A three-prong clamp holds flask necks of 15 to 50 mm between a two-pronged fork and this single swinging prong. Datum: the hinge axis; x toward the glass, z away from the fork, y along the hinge.

- Hinge: a 3 mm coiled spring pin (3.15 mm or more when free), tight in this part and turning in the fork. The fork's slot is 5.1 mm wide at the pin and 4.95 mm at its narrowest.
- Adjuster: an M4 screw through a swivelling barrel, 9.9 mm in diameter and 16 mm long, centred at x 19, z 16. The screw swings up to 22° relative to this part and pulls with 150 N; its line passes 13 to 23.5 mm from the hinge.
- Fork prongs: 6 mm thick, at y ±13. On their own side they run from x 46, z 18.7 through a bend at x 67.5, z 23.5 to x 87.4, z 14.2. One soft sleeve design fits all three prongs.
- Wiped with water and ethanol.
- 20,000 a year.

Hinge, barrel seat and a curved prong in one piece suit a zinc die casting, chromed against wiping. It parts along its middle plane, with a slide drawn out along z, away from the fork, to form the screw's window. The hinge and barrel holes are finished afterwards.

The prong mirrors the fork's path at y 0, so the same sleeve fits and the bend cradles the neck. It is 6 mm thick. The worst pull, 150 N at 23.5 mm from the hinge, gives 40 N at the tip. At the root, 41 mm back, that is about 78 MPa.

The tongue is 4.8 mm wide and runs in the fork's slot. Its 3.0 mm hole grips the pin, with 2.5 mm of metal round the nose.

The barrel turns in a 10 mm hole through an eye 14 mm across and 16 mm wide. A tapered window, over 6 mm wide and about 19 mm long, cuts through the eye, so the screw can swing without touching. The body narrows from 13 mm toward the prong.

The part in build123d (millimetres):

```python
"""Finger."""

from functools import cache
from math import cos, radians, sin
from build123d import *

draft = 1
UP = (Align.CENTER, Align.CENTER, Align.MIN)
eye_x = -19
eye_z = 16
eye_d = 14
eye_w = 16
barrel_d = 10
tongue_w = 4.8
tongue_r = 4
pin_d = 3
finger_w, eye_r = 13, 0.6
window_w = 7
window_rear = -12.5
finger_window = 19
prong_d = 6
knee_r = 6
knee, shin, shin_angle, claw, claw_angle = Vector(-67.5, 0, 23.5), 22, 12.5, 22, 25
prong_root = knee + Vector(cos(radians(shin_angle)), 0, -sin(radians(shin_angle))) * shin
prong_tip = knee - Vector(cos(radians(claw_angle)), 0, sin(radians(claw_angle))) * claw


def round_bar(path, r, domed=()):
    """A round bar along a path, with a half ball on each end named (0, 1)."""
    with BuildPart() as p:
        with BuildSketch(Plane(path @ 0, x_dir=(0, 1, 0), z_dir=path % 0)):
            Circle(r)
        sweep(path=path)
        for end in domed:
            with Locations(Plane(path @ end, x_dir=(0, 1, 0), z_dir=(path % end) * (2 * end - 1))):
                Sphere(r, arc_size1=0, align=None)
    return p.part


def prong(r):
    with BuildLine(Plane.XZ) as line:
        FilletPolyline(*[(v.X, v.Z) for v in (prong_root, knee, prong_tip)], radius=knee_r)
    return round_bar(line.wire(), r, (1,))


def eye():
    with BuildPart() as p:
        with BuildSketch(Plane.XZ):
            with Locations((eye_x, eye_z)):
                Circle(eye_d / 2)
        extrude(amount=eye_w / 2, taper=draft)
        mirror(about=Plane.XZ)
        fillet(p.edges().group_by(Axis.Y)[0] + p.edges().group_by(Axis.Y)[-1], eye_r)
    return p.part


def window(length):
    """Room for the adjusting screw to swing in a jaw's eye."""
    with BuildPart() as p:
        with BuildSketch(Plane.XY.offset(eye_z + eye_d)):
            with Locations((window_rear - length / 2, 0)):
                RectangleRounded(length + 0.5, window_w, 3)
        extrude(amount=-2 * eye_d - 1, taper=draft)
    return p.part


@cache
def finger_casting():
    """The hinge axis is at the origin and the outer side is up; the prong points to -x, so the brief's x is reversed here."""
    with BuildPart() as body:
        with BuildSketch(Plane.XZ) as s:
            Polygon((-11, 7.5), (-7.5, 13), (eye_x + 6, eye_z + 3.5), (eye_x - 1, eye_z + 6.8), (prong_root.X + 1, prong_root.Z + 1.8),
                    (prong_root.X + 1, prong_root.Z - 2.2), (eye_x - 2, eye_z - 6.6), align=None)
            fillet(s.vertices().sort_by(Axis.X)[-1], 5)
        extrude(amount=finger_w / 2, taper=draft)
        mirror(about=Plane.XZ)
        with BuildSketch():
            Polygon((0, -finger_w), (0, finger_w), (eye_x - 5, finger_w / 2), (prong_root.X, prong_d / 3), (prong_root.X, -prong_d / 3), (eye_x - 5, -finger_w / 2), align=None)
        extrude(amount=30, mode=Mode.INTERSECT)
    with BuildPart() as p:
        with BuildSketch(Plane.XZ):
            with BuildLine():
                nose = CenterArc((0, 0), tongue_r, 40, -170)
                Polyline(nose @ 1, (-12, 8.5), (-9, 14.5), nose @ 0)
            make_face()
        extrude(amount=tongue_w / 2, taper=draft)
        mirror(about=Plane.XZ)
        add([body.part, eye(), prong(prong_d / 2)])
        with Locations(Plane(prong_root, x_dir=(0, 1, 0), z_dir=prong_root - knee)):
            Cylinder(prong_d / 2, 12, align=UP)
        add(window(finger_window), mode=Mode.SUBTRACT)
    return p.part


with BuildPart() as p:
    add(finger_casting())
    with Locations(Plane.XZ):
        Hole(pin_d / 2)
        with Locations((eye_x, eye_z)):
            Hole(barrel_d / 2)

result = p.part
```
